- This is the fixed jaw of a pipe wrench. It bites steel pipe of 21.3 to 42.2 mm against a moving jaw whose teeth are up to 16 mm wide.
- Datum: the inner corner of its seat in an iron housing, where a flat about 28 mm long meets a step about 3 mm high. The housing is at least 19 mm wide there.
- The middle 10 mm of the step is missing, where a passage opens.
- A slot in the seat, 5 mm wide and 12.5 deep with a round floor, starts 10 mm out from the step and runs out at the far end.
- A 3.5 mm rivet crosses the slot 5.3 mm below the seat and 19.6 mm out.
- Load, 15 mm out: 5.4 kN into the seat and 1.6 kN toward the step.
- Teeth should last two years of daily use, wet and gritty.
- Yearly need: 50,000.

Sharp teeth over a seat that must fit means steel that can be hardened in one place. C45 does that: the teeth are induction hardened and the tongue stays soft. Nearly every face is cut, so the blank is sawn from square bar and needs no forging die.

The body is 28.5 mm long, 18 wide and 8 high, so its teeth stand about 5 mm clear of the step. Its inner end butts against the step, which takes the drag, and the rivet only retains it.

The tongue is 4.8 mm thick, with 0.1 mm of play at each side of the slot. It is 9.5 mm deep, because the slot's floor begins to round at 10 mm. The square corners of a tongue 10.6 mm deep would clear that floor only within 0.03 mm of the slot's middle; further over they would ride on it and hold the jaw off the flat. At 9.5 mm the tongue keeps its full play and the jaw beds on the flat, and 2.4 mm of steel is left below the rivet hole. Grooves 1.5 mm wide beside the tongue clear the slot's edges. The rivet hole is 3.6 mm and is drilled before hardening.

The teeth have a 3 mm pitch and lean away from the step, against the pipe's drag.

CAD program (CadQuery, mm):

```python
"""Heel jaw."""

from math import cos, radians, sin
import cadquery as cq

TOOTH_LEAN, TOOTH_ROOT_R = 30, 0.5
HEEL_L, HEEL_H, HEEL_W = 28.5, 8, 18
HEEL_TEETH = (8, 3, 1.6)  # number, pitch, first tip
TONGUE_T = 4.8
TONGUE_H = 9.5  # ends above the slot's round floor, which begins at 10
RELIEF_W = 1.5
RELIEF_DEPTH = 1.5
TONGUE_L = 14.3
TONGUE_R = 4
RIVET_AT = (5.3, -19.6)
RIVET_HOLE = 3.6


def tooth_roots(count, pitch, first_tip):
    """The roots of a row of teeth whose tips lie along -Y, the metal on +X."""
    lean = radians(TOOTH_LEAN)
    return [(pitch * sin(lean) * cos(lean), -first_tip - pitch * (k + sin(lean) ** 2)) for k in range(count)]


count, pitch, first_tip = HEEL_TEETH
teeth = [(-HEEL_H, -first_tip)]
for k, (x, y) in enumerate(tooth_roots(*HEEL_TEETH)):
    teeth += [(x - HEEL_H, y), (-HEEL_H, -first_tip - pitch * (k + 1))]

heel = (
    cq.Workplane("XY")
    .polyline([(0, 0), (-HEEL_H, 0), *teeth, (-HEEL_H, -HEEL_L), (0, -HEEL_L)])
    .close()
    .extrude(HEEL_W / 2, both=True)
    .edges("|Z")
    .edges(">>X[1]")  # the tooth roots
    .fillet(TOOTH_ROOT_R)
)

back = TONGUE_L - HEEL_L
tongue = (
    cq.Workplane("XY")
    .polyline([(-1, -HEEL_L), (TONGUE_H, -HEEL_L), (TONGUE_H, back), (0, back), (0, 0), (-1, 0)])
    .close()
    .extrude(TONGUE_T / 2, both=True)
    .edges("|Z")
    .edges(cq.selectors.NearestToPointSelector((0, back, 0)))
    .fillet(TONGUE_R)
)

reliefs = (
    cq.Workplane("XY")
    .pushPoints([(0, 0, side * (TONGUE_T + RELIEF_W) / 2) for side in (1, -1)])
    .box(2 * RELIEF_DEPTH, 3 * HEEL_L, RELIEF_W)
)

result = (
    heel.union(tongue)
    .cut(reliefs)
    .copyWorkplane(cq.Workplane("XY", origin=(0, 0, HEEL_W / 2)))
    .pushPoints([RIVET_AT])
    .hole(RIVET_HOLE)
)
```
